The guard beside a moulding machine has a 1.9 mm steel floor with upturned lips at front and back, 738 mm apart inside, each with a 2.5 mm bend radius at its foot. Setters kneel on it. Seven stiffeners run from lip to lip on top of the sheet and are welded to it; any one of them may have to bear a 100 kg person alone. Cables cross over them, so they should be low. 2,100 a year.

One stiffener, 1,000 N in its middle, ends resting: 1,000 x 732 / 4 = 183 N m. A 30 mm square tube with 1.5 mm walls has a section modulus of 1,464 mm³ with its rounded corners, so it sees 125 MPa, just over half the yield of S235. That ignores the help of the floor sheet and of the neighbouring ribs.

Flat bar on edge would be as strong at that height only if much heavier, and its edge would hurt a knee. A closed tube has a flat, smooth top. Its wall is close to the floor's thickness, so the two weld together well. The tube is sawn to 732.3 mm, which leaves 3 mm at each end and clears the lips' bend radius. It has no holes or end cuts, and is coated together with the floor.

The part in CadQuery (millimetres):

```python
"""Floor rib."""

import cadquery as cq

SHEET, BEND_R = 1.9, 2.5
HOST_Y = (-706, 489)
GUARD_Y = (-1450, HOST_Y[0])
FRONT = GUARD_Y[0]
FLOOR_RIB = (30, 1.5)

(side, wall), end = FLOOR_RIB, SHEET + BEND_R + 0.5
start, stop = FRONT + SHEET + end, GUARD_Y[1] - end
length = stop - start

bore = (
    cq.Workplane("XY", origin=(0, start, wall))
    .box(side - 2 * wall, length, side - 2 * wall, centered=(True, False, False))
    .edges("|Y")
    .fillet(wall)
)

result = (
    cq.Workplane("XY", origin=(0, start, 0))
    .box(side, length, side, centered=(True, False, False))
    .edges("|Y")
    .fillet(2 * wall)
    .cut(bore)
)
```
